Background: each finger of a prosthetic hand has a first segment between knuckle and middle joint, 800 a year. It carries the grip and encloses the linkage.
- Datum: knuckle axis; x along the finger's back, y outward to the back, z along the axis.
- Knuckle: 3.97 mm shaft, turning with the segment, in a housing 10.4 wide.
- Drive: a 3 mm cross pin at radius 6, 44 degrees, carries 167 N in use and 740 N in an overload.
- Middle joint: 2 mm pin at (29, 10); the end segment there is 10.4 wide over its bushes, and folds about 104 degrees toward the palm.
- A link up to 6.3 wide runs inside from the palm side of the knuckle to the back of the middle joint.
- Open stop: the housing's nose comes to (4, 16.5).
- Fingers sit at 20 mm pitch.
- Worn under a glove or bare, with sweat.

The housing, link and end segment all have to sit inside, so the segment is a U-shaped channel: two cheeks joined by a back. Its room is 10.6 mm wide, 0.1 mm clear on each side, and its outside 14 mm, which leaves 6 mm between fingers.

It is milled from 7075. The cheeks are 1.7 mm thick. In an overload each takes 370 N from the cross pin. The hole's chamfer leaves 1.4 mm to bear it, at 370 / (3 × 1.4) = 88 MPa. Pin holes have 0.03 mm of play for bonding, because a press fit would stretch these thin eyes.

Bare 7075 does not stand up to sweat: it pits, most of all beside the stainless pins. The segment is therefore anodised, 10 µm thick, and sealed before the pins go in. The film narrows each hole by about 0.01 mm and leaves about 0.02 mm for the bond. Retaining compound sets poorly between the film and stainless steel, so the pins are bonded with an activator.

The back is 1.2 mm thick and open over both joints, so housing and end segment can turn through it. Its rear edge at x = 4 is the open finger's stop. The palm side is left open for the link, which would let the cheeks spread, so two more 2 mm bores, above and below the link's path, take pins that tie them together.

The model, in FreeCAD:

```python
"""First segment. Its x lies along the back, which leans by SEGMENT_LEAN from the straight finger."""

import math
import FreeCAD as App
import Part
from FreeCAD import Vector

LEAD_IN = 0.3
BOND = 0.03  # before anodising, which takes 0.01 of it
CORNER_R = 1.55  # left by a 3 mm end mill
SHAFT_D = 4
DRIVE_PIN_D, DRIVE_PIN_R, PIN_D = 3, 6, 2
DRIVE_PIN_HOLE, PIN_HOLE = DRIVE_PIN_D + BOND, PIN_D + BOND
WHEEL_PIN_ANGLE = 30
WHEEL_TURN = 5  # with WHEEL_PIN_ANGLE and SEGMENT_LEAN it puts the cross pin at 44 degrees
SEGMENT_W, CHANNEL_W, SEGMENT_LEAN, MID_PIN = 14, 10.6, 9, (29, 10)
TIE_PINS = [(13.5, 10.5), (21.5, 5)]  # through both cheeks, above and below the link
SEGMENT_BACK, BACK_R, HEEL_R, FORK_R, SHELL_TO, NOTCH_R, NOTCH_DEPTH = 17.7, 5, 4.5, 4.3, 26.4, 3.5, 1.6
SEGMENT_WALL, CHANNEL_R, SHELL_FROM = 1.2, 2, 4  # the back's rear edge is the open finger's stop, on the housing's nose


def polar(radius, angle, centre=(0, 0)):
    return centre[0] + radius * math.cos(math.radians(angle)), centre[1] + radius * math.sin(math.radians(angle))


def rounded_box(x0, x1, y0, y1, width, radius, way):
    """A box centred on z = 0, with its edges along way rounded."""
    box = Part.makeBox(x1 - x0, y1 - y0, width, Vector(x0, y0, -width / 2))
    edges = [e for e in box.Edges if abs(e.tangentAt(e.FirstParameter).dot(way)) > 0.9]
    return box.makeFillet(radius, edges)


def tangent(point, centre, radius, side):
    """Where a line from point touches a circle; side 1 is anticlockwise of the point, seen from the centre."""
    du, dv = point[0] - centre[0], point[1] - centre[1]
    return polar(radius, math.degrees(math.atan2(dv, du) + side * math.acos(radius / math.hypot(du, dv))), centre)


def hole(part, at, way, d, depth, sink=0):
    """A round hole from at along way, with a 90 degree countersink of that diameter."""
    part = part.cut(Part.makeCylinder(d / 2, depth, at, way))
    if sink:
        part = part.cut(Part.makeCone(sink / 2, d / 2, (sink - d) / 2, at, way))
    return part


def pin_bore(part, at, d, width):
    """Along z through a part of that width, with a lead-in on both faces."""
    for s in (-1, 1):
        part = hole(part, Vector(*at, s * width / 2), Vector(0, 0, -s), d, width, d + 2 * LEAD_IN)
    return part


MID_L, MID_ANGLE = math.hypot(*MID_PIN), math.degrees(math.atan2(MID_PIN[1], MID_PIN[0]))
EDGE_NORMAL = MID_ANGLE - math.degrees(math.acos((HEEL_R - FORK_R) / MID_L))  # of the segment's straight palm-side edge
DRIVE_PIN = polar(DRIVE_PIN_R, WHEEL_PIN_ANGLE + WHEEL_TURN + SEGMENT_LEAN)
SEGMENT_BORES = {"knuckle shaft": ([(0, 0)], SHAFT_D), "drive pin": ([DRIVE_PIN], DRIVE_PIN_HOLE), "middle pin and tie pins": ([MID_PIN, *TIE_PINS], PIN_HOLE)}

shoulder, brow = (-2, SEGMENT_BACK - BACK_R), (SHELL_TO + 1.5, SEGMENT_BACK - 2.2)

# side profile, from the heel along the palm side, round the fork and back over the top
points = [Vector(*p, -SEGMENT_W) for p in (
    polar(HEEL_R, EDGE_NORMAL), polar(FORK_R, EDGE_NORMAL, MID_PIN), tangent(brow, MID_PIN, FORK_R, -1), brow,
    (SHELL_TO, SEGMENT_BACK), (SHELL_FROM, SEGMENT_BACK), shoulder, tangent(shoulder, (0, 0), HEEL_R, 1))]
fork_tip = Vector(*polar(FORK_R, EDGE_NORMAL + 60, MID_PIN), -SEGMENT_W)
heel_tip = Vector(*polar(HEEL_R, EDGE_NORMAL - 60), -SEGMENT_W)
edges = [Part.LineSegment(points[0], points[1]).toShape(), Part.Arc(points[1], fork_tip, points[2]).toShape()]
edges += [Part.LineSegment(a, b).toShape() for a, b in zip(points[2:-1], points[3:])]
edges.append(Part.Arc(points[-1], heel_tip, points[0]).toShape())
segment = Part.Face(Part.Wire(edges)).extrude(Vector(0, 0, 2 * SEGMENT_W))
segment = segment.makeFillet(5, [e for e in segment.Edges if e.CenterOfMass.distanceToPoint(Vector(*shoulder, 0)) < 0.01])

# rounded back and the channel under it
segment = segment.common(rounded_box(-10, 40, -20, SEGMENT_BACK, SEGMENT_W, BACK_R, Vector(1, 0, 0)))
segment = segment.cut(rounded_box(-10, 40, -30, SEGMENT_BACK - SEGMENT_WALL, CHANNEL_W, CHANNEL_R, Vector(1, 0, 0)))

# the back is open over both joints
for x0, x1 in ((-20, SHELL_FROM), (SHELL_TO, 50)):
    segment = segment.cut(rounded_box(x0, x1, 0, 2 * SEGMENT_BACK, CHANNEL_W, CORNER_R, Vector(0, 1, 0)))
segment = segment.cut(Part.makeCylinder(NOTCH_R, 2 * SEGMENT_BACK, Vector(SHELL_TO - NOTCH_DEPTH + NOTCH_R, 0, 0), Vector(0, 1, 0)))
segment = segment.removeSplitter()

for spots, d in SEGMENT_BORES.values():
    for at in spots:
        segment = pin_bore(segment, at, d, SEGMENT_W)

result = segment.removeSplitter()
Part.show(result)
```
